One side of a fan's scroll hangs on the motor pedestal. The other side, at the inlet, needs a support down to the base.

Measure from the scroll's flat inlet face, the top of the base and the vertical plane through the shaft. The scroll has three M10 threads in that face, 236 mm above the base, at −110, 0 and 110 mm across. The base takes three M10 bolts at −160, 0 and 160 mm, 18 mm in front of the face, in slots that let them move 4 mm either way along the shaft. The base ends 32 mm in front of it. An inlet ring on the same face comes down to 276 mm above the base.

Both weldments vary, so the scroll's height may be out by 4 mm either way. The support must not force it. The load is 600 N downwards, with some shaking at 24 Hz. We build 150 a year, for use outdoors.

The scroll must be held where it happens to hang, so the adjustment belongs in this part. Its three upper holes are upright slots of 20 × 12 mm, which give an M10 bolt 5 mm either way. Once tight, each bolt holds 200 N by friction, a small load for an M10.

The body is a 3 mm S235 plate lying against the scroll's face. It is 265 mm high, 11 mm short of the inlet ring. It narrows upwards, with sides leaning 12°, from about 406 mm over the folds at the foot to 296 mm at the top, still wide enough for the outer bolts.

A flat sheet would shake, so both sides are folded forwards by 32 mm, as far as the base reaches. The foot is folded the same way and has three 11 mm holes. It stops short of the side folds, so the corners need no welding.

A 90 × 32 mm slot sits low in the plate. The part is laser cut, folded in three bends and powder coated.

The model, in CadQuery:

```python
"""Stand, lying on its back: X runs across, Y up from the base, Z forwards from the scroll's face.

The constants for the base, shaft and face are the fan's own: x along the shaft, away from the inlet, and z up from the floor.
STAND_BOLTS are measured from the shaft.
"""

from math import radians, sqrt, tan
import cadquery as cq

PLATE = 4
SKIN = 3
CLEAR = {4: 4.5, 6: 6.6, 8: 9, 10: 11, 12: 13.5}
BASE_X0 = -460
BASE_X1 = 430
CHANNEL_H, CHANNEL_W = 60, 40
CROSS_XS, CROSS_BOLT, CROSS_BOLT_YS = (BASE_X0 + CHANNEL_W, BASE_X1), 26, (-160, 0, 160)
PAD_T = 5
SOLE_TOP = PAD_T + CHANNEL_H + PLATE
AXIS_Z = 715
WIDTH = 420
INLET_FACE = -WIDTH - 2 * PLATE
STAND_HALF, STAND_H, STAND_LEAN, STAND_SLOT, STAND_SLOT_Z = 197, 265, 12, (90, 32), 71
STAND_FLANGE, STAND_FOOT = INLET_FACE - BASE_X0, 178
STAND_BOLTS, STAND_HOLE = [(y, -410) for y in (-110, 0, 110)], (20, 12)  # upright slots take up the weldments' errors


def bent_section(plane, height, t, radius):
    """The section of a folded sheet: a quarter bend from the origin, then a straight flange up to the height."""
    inner = radius - t
    return (
        cq.Workplane(plane)
        .moveTo(0, 0)
        .threePointArc((radius / sqrt(2), radius - radius / sqrt(2)), (radius, radius))
        .lineTo(radius, height)
        .lineTo(inner, height)
        .lineTo(inner, radius)
        .threePointArc((inner / sqrt(2), radius - inner / sqrt(2)), (0, t))
        .close()
    )


bend = 2 * SKIN
foot = cq.Vector(STAND_HALF, bend)
top = cq.Vector(STAND_HALF - (STAND_H - bend) * tan(radians(STAND_LEAN)), STAND_H)
corners = [cq.Vector(-top.x, top.y), cq.Vector(-foot.x, foot.y), foot, top]
flanged = [corners[:2], corners[2:], [cq.Vector(s * STAND_FOOT, bend) for s in (-1, 1)]]

stand = (
    cq.Workplane("XY")
    .polyline([(p.x, p.y) for p in corners])
    .close()
    .moveTo(0, STAND_SLOT_Z)
    .slot2D(*STAND_SLOT)
    .pushPoints([(y, AXIS_Z + z - SOLE_TOP) for y, z in STAND_BOLTS])
    .slot2D(*STAND_HOLE, angle=90)
    .extrude(SKIN)
)
for a, b in flanged:
    plane = cq.Plane(origin=b, xDir=(b - a).cross(cq.Vector(0, 0, 1)), normal=a - b)
    stand = stand.union(bent_section(plane, STAND_FLANGE, SKIN, bend).extrude((b - a).Length))

holes = (
    cq.Workplane("XZ")
    .pushPoints([(y, INLET_FACE - CROSS_XS[0] + CROSS_BOLT) for y in CROSS_BOLT_YS])
    .circle(CLEAR[10] / 2)
    .extrude(-SKIN)
)
result = stand.cut(holes)
```
